- Closes the front of an electronics box that stands in the open on a small boat.
- Datum: the centre of the box's front; u across, v up, mm.
- The box is welded 316 stainless steel. Its front frame is 480 × 388 outside, corner radius 4, and 20 wide all round.
- Fourteen M5 threads in the frame: u = 0, ±115 and ±230 at v = ±184; u = ±230 at v = ±61.
- A 6 thick foam seal covers the frame. A 4 high spacer round each screw stops the squeeze there.
- The seal pushes back with about 0.06 MPa and must stay squeezed between screws.
- Salt spray, sun, rain and a hose; opened a few times a year.
- Two a year.

Flat is enough here: the screws and spacers hold the edge, and nothing hangs on the door. It is one laser-cut sheet of 316, the same steel as the box, so there is no galvanic pair in the salt spray. No bend or weld is needed.

Stiffness between screws sets the thickness. The seal pushes with 0.06 MPa × 20 mm = 1.2 N/mm along the rim, and the widest gap between screws is 123 mm. A 20 mm strip of 2 mm steel bows about 0.3 mm there, of a 2 mm squeeze, so the seal stays closed.

The outline matches the frame, 480 × 388 mm with 4 mm corners, and covers the whole seal. The fourteen holes are 5.5 mm for M5, which lets the door find its place on screws whose threads are already fixed.

The model, in build123d:

```python
"""Box door."""

from build123d import *

BOX_W = 480
BOX_H = 388
DOOR_T = 2
DOOR_R = 4
DOOR_SCREWS = [(u, v) for u in (-230, -115, 0, 115, 230) for v in (-184, 184)] + [(u, v) for u in (-230, 230) for v in (-61, 61)]
CLEAR = {3: 3.4, 4: 4.5, 5: 5.5, 6: 6.6, 8: 9, 10: 11, 12: 13.5}


def circles(points, d):
    with Locations(*points):
        Circle(d / 2, mode=Mode.SUBTRACT)


with BuildPart() as door:
    with BuildSketch():
        RectangleRounded(BOX_W, BOX_H, DOOR_R)
        circles(DOOR_SCREWS, CLEAR[5])
    extrude(amount=DOOR_T)

result = door.part
```
